This bracket hinges a folding quadcopter arm to two decks. Datum is the hinge axis, x outward, z up.

- Decks at z -13 and 17, each with four M2.5x8 screws through 2 mm, on a 21 mm square centred at x -26.
- Hinge pin: 5 mm, 24.4 mm long, with a 5.7 mm button head at each end.
- Arm tail: 15.7 mm over its bearing faces, swings down 94 degrees. Lift presses its heel down at z -10.6, x -14 to -8.9. Hanging, the arm's inner face is at x -7.5.
- Latch pin: 4.8 mm, across the bracket at x -15, slides 5.5 mm each way, pressed up to z 9.4.
- Its 4.5 mm spring seats at x -36.5, around a 3 mm guide rod at z 7.
- Three 2.6 mm wires pass below the hinge and on inboard.

Proof moment is 11 N m upward. One knob at either end must slide the latch without jamming. 800 yearly.

Hinge, latch and deck faces must stay in line, so I mill them in one block of 6061-T6. Two 5 mm cheeks stand 16 mm apart, leaving 0.3 mm in all beside the tail.

Proof load presses the heel down with up to 11,000 / 8.9 = 1,236 N. A solid bar takes it, 2.4 mm thick and joined to both cheeks. Its front face at x -7.5 meets the hanging arm.

The latch slots are 5 mm wide, with their roof at z 9.4. A 4.5 mm thick bridge seats the spring and guides the rod about 24 mm from the latch, which resists cocking from one knob. Below the bridge the space is open for wires.

Recesses 0.8 mm deep take the screw heads, with their floors level with the hinge pin's ends. Pocket corners are 3.2 mm in radius, for a cutter of ordinary size.

The part in build123d (millimetres):

```python
"""Joint bracket."""

import math
from build123d import *

CLEAR = {2: 2.2, 2.5: 2.7, 3: 3.2}  # ISO 273, fine
PITCH = {2: 0.4, 2.5: 0.45, 3: 0.5}
DRILL_POINT = 118
PLATE_GAP = 30
PIVOT_R, PIVOT_H = 141.5, 13
POST_R, POST_PITCH, POST_W = 115.5, 21, 6.5
POST_X = tuple(POST_R + side * POST_PITCH / 2 - PIVOT_R for side in (-1, 1))
POST_TAP, POST_DRILL = 7, 8.5
CHEEK_GAP, CHEEK_T = 16, 5
CHEEK_OUT = CHEEK_GAP / 2 + CHEEK_T
CHEEK_TOP, CHEEK_FOOT, CHEEK_NOSE, CHEEK_R = 11.5, -10, 6.6, 2.2
LUG_Z = (-6, 8)
WINDOW_X, WINDOW_Z = (-28.5, -18.5), (-6, 2.5)
SOCKET_D, AXIS_H = 19, 2  # the tube's axis lies above the pivot
BAR_TOP, BAR_FRONT = -10.6, AXIS_H - SOCKET_D / 2  # the shoulder that carries the lift
BRIDGE_X, BRIDGE_T, BRIDGE_W, BRIDGE_Z = -36.5, 4.5, 10, 3.5  # seats the spring and guides the latch, far enough inboard that one knob can't cock it
POCKET_R, POCKET_ENDS = 3.2, (-48, 14)
BRACKET_POCKETS = [  # from x, to x, from z, to z
    (*POCKET_ENDS, CHEEK_TOP, PLATE_GAP - PIVOT_H),
    (BRIDGE_X, POCKET_ENDS[1], BAR_TOP, CHEEK_TOP),
    (POCKET_ENDS[0], POST_X[1] - POST_W / 2, -PIVOT_H, BRIDGE_Z),
    (BAR_FRONT, POCKET_ENDS[1], -PIVOT_H, BAR_TOP),
]
LATCH_X, LATCH_Z, LATCH_D = -15, 7, 5
LATCH_TRAVEL = 5.5  # each way: inward it frees the arm; outward it takes up play on the sloping ledge of the arm's tail, or locks the folded arm
LATCH_PLAY = 0.2
SLOT_Z = LATCH_Z - LATCH_PLAY / 2  # the tail's sloping ledge, under the pin, holds it against the slot's roof
GUIDE_D = 3
GUIDE_Z = LATCH_Z - LATCH_PLAY / 4
PIVOT_D = 5
PIVOT_SEAT_D, PIVOT_SEAT_DEPTH = 6.5, 0.8
BASE = (Align.CENTER, Align.CENTER, Align.MIN)


def point_depth(d):
    return d / 2 / math.tan(math.radians(DRILL_POINT / 2))


def tapped_profile(d, tap, drill):
    """Half section of a blind tapped hole, from its mouth downward."""
    core = d - PITCH[d]
    return [(0, 0), (d / 2, 0), (d / 2, -tap), (core / 2, -tap), (core / 2, -drill), (0, -drill - point_depth(core))]


def revolved(points):
    """A body of revolution about Z from its half section (radius, height)."""
    with BuildPart(mode=Mode.PRIVATE) as body:
        with BuildSketch(Plane.XZ) as section:
            Polygon(*points, align=None)
        revolve(section.sketch, Axis.Z)
    return body.part


def near(vertices, points):
    return [v for v in vertices if any(math.dist((v.X, v.Y), p) < 0.01 for p in points)]


low, high = -PIVOT_H, PLATE_GAP - PIVOT_H
(back, web), (post_in, post_out) = [(x - POST_W / 2, x + POST_W / 2) for x in POST_X]
hollows = [(web + 1, CHEEK_FOOT), (post_in - 1, CHEEK_FOOT), (BAR_FRONT, -CHEEK_NOSE), (post_out, CHEEK_TOP), (post_in, CHEEK_TOP), (web, CHEEK_TOP), (web, LUG_Z[1]), (web, LUG_Z[0])]
blind = revolved(tapped_profile(2.5, POST_TAP, POST_DRILL))
with BuildPart() as bracket:
    with BuildSketch(Plane.XZ) as cheek:
        Polygon((back, low), (web + 1, low), hollows[0], hollows[1], (post_in - 1, low), (BAR_FRONT, low), hollows[2], (CHEEK_NOSE, -CHEEK_NOSE), (CHEEK_NOSE, CHEEK_TOP),
                hollows[3], (post_out, high), (post_in, high), hollows[4], hollows[5], (web, high), (back, high), (back, LUG_Z[1]), hollows[6], hollows[7], (back, LUG_Z[0]), align=None)
        fillet(near(cheek.vertices(), hollows + [(CHEEK_NOSE, CHEEK_TOP)]), CHEEK_R)
        fillet(near(cheek.vertices(), [(CHEEK_NOSE, -CHEEK_NOSE)]), CHEEK_NOSE)
        with Locations((sum(WINDOW_X) / 2, sum(WINDOW_Z) / 2)):
            RectangleRounded(WINDOW_X[1] - WINDOW_X[0], WINDOW_Z[1] - WINDOW_Z[0], CHEEK_R, mode=Mode.SUBTRACT)
        with Locations((LATCH_X, SLOT_Z)):
            SlotCenterToCenter(2 * LATCH_TRAVEL, LATCH_D, mode=Mode.SUBTRACT)
        Circle(PIVOT_D / 2, mode=Mode.SUBTRACT)
    extrude(amount=CHEEK_OUT, both=True)
    with Locations((BRIDGE_X, 0, BRIDGE_Z)):
        Box(BRIDGE_T, BRIDGE_W, CHEEK_TOP - BRIDGE_Z, align=(Align.MAX, Align.CENTER, Align.MIN))
    # Between the cheeks only the stop bar and the spring's bridge stand.
    for x0, x1, z0, z1 in BRACKET_POCKETS:
        with BuildSketch(Plane.XY.offset(z0)):
            with Locations(((x0 + x1) / 2, 0)):
                RectangleRounded(x1 - x0, CHEEK_GAP, POCKET_R)
        extrude(amount=z1 - z0, mode=Mode.SUBTRACT)
    with Locations(Plane.YZ.offset(BRIDGE_X - BRIDGE_T / 2)):
        with Locations((0, GUIDE_Z)):
            Cylinder(CLEAR[GUIDE_D] / 2, 2 * BRIDGE_T, mode=Mode.SUBTRACT)
    for y in (-POST_PITCH / 2, POST_PITCH / 2):
        with Locations((POST_X[0], y, 0)):
            Cylinder(2.5 / 2, 2 * high, mode=Mode.SUBTRACT)
        with Locations((POST_X[1], y, LATCH_Z)):
            Cylinder(2.5 / 2, high - LATCH_Z, align=BASE, mode=Mode.SUBTRACT)
        with Locations(Location((POST_X[1], y, low), (180, 0, 0))):
            add(blind, mode=Mode.SUBTRACT)
    with Locations(Plane.XZ.offset(CHEEK_OUT), Plane.XZ.offset(-CHEEK_OUT)):
        Cylinder(PIVOT_SEAT_D / 2, 2 * PIVOT_SEAT_DEPTH, mode=Mode.SUBTRACT)

result = bracket.part
```
